First gear of a toy rover's flywheel drive. It turns with the rear axle and must speed up the next shaft 2.5 times.

Depths are from the gearbox's middle plane:
- Mate: a PA6 pinion with 12 teeth, module 0.5, shifted by +0.3; centre distance 10.5 mm; teeth from depth 5.5 to 11.2.
- Beside it, a wheel on the pinion's shaft fills the room at depths of less than 5.5.
- Axle: 3 mm steel, with a knurl 3.16 mm across that reaches to depth 13.5. It is pressed in from the middle plane's side, after the case is closed.
- Case: wall radius 8.4 mm; a round seat of 6.3 mm from depth 11.5 to 14.7 can guide and back the gear.
- Torque: 0.1 N m at most, 466 rpm.
- 100,000 a year.

A ratio of 2.5 on a 12-tooth pinion means 30 teeth. They are shifted by −0.3, which answers the pinion's shift and keeps the centres at 10.5 mm. Acetal runs well on nylon and moulds accurately.

The tooth force is 100 N mm / 7.5 mm = 13 N. On a 4 mm face that is about 20 MPa at the root, which acetal bears.

Nobody can hold this gear while the axle goes in, since the case is already closed. It therefore has a 6 mm hub, 3.8 mm long, that stands in the case's seat: the seat centres the bore for the axle's tip and takes the push. The hub also lengthens the 2.96 mm bore to 7.8 mm, most of which the knurl grips. A cone at the bore's mouth leads the axle in.

A ring-shaped recess leaves a 1.5 mm web between hub and rim, so that the gear cools evenly and stays round.

CAD program (build123d, mm):

```python
"""Axle gear, about its axis. z = 0 is the gearbox's middle plane, and depths from it run toward -z."""

from functools import cache
from math import acos, cos, pi, radians, sin, tan
from build123d import *

WALL = 1.5
RIB_DRAFT = 0.6
TIGHT = 0.04  # a bore under its shaft, whose knurl stands 0.16 over size
LEAD = 0.4  # chamfer that leads a part into its seat
SIDES = (1, -1)
AXLE_D = 3
MODULE, PINION, WHEELS, SHIFT, BACKLASH = 0.5, 12, (30, 32, 36), 0.3, 0.08
GEAR_HUB_D = 6
GEAR_HUB_Z = -14.5
GEAR_LEVELS = (-10.7, -5.5, -2.8, -0.2)  # where each stage's wheel, and last the flywheel, begins
GEAR_FACES = (4, 2, 1.5)


def level(z):
    return Plane.XY.offset(z)


def outline(plane, corners):
    with BuildSketch(plane) as sketch:
        Polygon(*[c[:2] for c in corners], align=None)
        for u, v, radius in (c for c in corners if len(c) == 3):
            fillet(sketch.vertices().sort_by_distance((u, v, 0))[0], radius)
    return sketch.sketch


def discs(plane, diameter, *centres):
    with BuildSketch(plane) as sketch:
        with Locations(*(centres or [(0, 0)])):
            Circle(diameter / 2)
    return sketch.sketch


def prism(sketch, length, draft=0, mode=Mode.ADD):
    """Extrudes along the sketch's normal, or against it; draft narrows it on the way."""
    return extrude([f if length > 0 else -f for f in sketch.faces()], abs(length), taper=draft, mode=mode)


def turned(profile, plane=Plane.XY):
    """A solid of revolution about the plane's normal, from (radius, height) corners."""
    with BuildPart() as part:
        revolve(outline(Plane.XZ, profile), Axis.Z)
    return part.part.moved(plane.location)


def led_bore(plane, diameter, depth, lead=LEAD):
    """A bore that runs against the plane's normal, with a cone at its mouth."""
    r = diameter / 2
    return turned([(0, -depth), (r, -depth), (r, -lead), (r + lead, 0), (r + lead, 0.3), (0, 0.3)], plane)


def teeth(z, count):
    """An involute spur gear's outline at height z. A wheel has a tooth on +x, a pinion a gap."""
    # each flank is one arc through two points of the involute and, at the root, one radially below its start
    shift, start = (SHIFT, pi / count) if count == PINION else (-SHIFT, 0)
    pitch_r, pressure = MODULE * count / 2, radians(20)
    base_r, root_r, tip_r = pitch_r * cos(pressure), pitch_r + MODULE * (shift - 1.25), pitch_r + MODULE * (shift + 0.95)
    involute = lambda angle: tan(angle) - angle
    thickness = MODULE * (pi / 2 + 2 * shift * tan(pressure)) - BACKLASH / 2
    half = lambda r: thickness / (2 * pitch_r) + involute(pressure) - involute(acos(min(base_r / r, 1)))
    point = lambda r, angle: (r * cos(angle), r * sin(angle))
    with BuildSketch(level(z)) as sketch:
        with BuildLine():
            for k in range(count):
                mid, radii = start + 2 * pi * k / count, (root_r, (root_r + tip_r) / 2, tip_r)
                for s in SIDES:
                    ThreePointArc(*[point(r, mid + s * half(r)) for r in radii])
                Line(point(tip_r, mid - half(tip_r)), point(tip_r, mid + half(tip_r)))
                Line(point(root_r, mid + half(root_r)), point(root_r, mid + 2 * pi / count - half(root_r)))
        make_face()
    return sketch.sketch


@cache
def make_axle_gear():
    """Its hub stands in the case, which centres it and backs it while the axle is pressed in."""
    z, top = GEAR_LEVELS[0], GEAR_LEVELS[0] + GEAR_FACES[0]
    with BuildPart() as gear:
        prism(teeth(z, WHEELS[0]), GEAR_FACES[0])
        prism(discs(level(z), 11) - discs(level(z), GEAR_HUB_D), GEAR_FACES[0] - WALL, mode=Mode.SUBTRACT)
        prism(discs(level(z), GEAR_HUB_D), GEAR_HUB_Z - z, RIB_DRAFT)
        chamfer(gear.faces().sort_by(Axis.Z)[0].edges(), 0.3)
        add(led_bore(level(top), AXLE_D - TIGHT, top - GEAR_HUB_Z), mode=Mode.SUBTRACT)
    return gear.part


result = make_axle_gear()
```
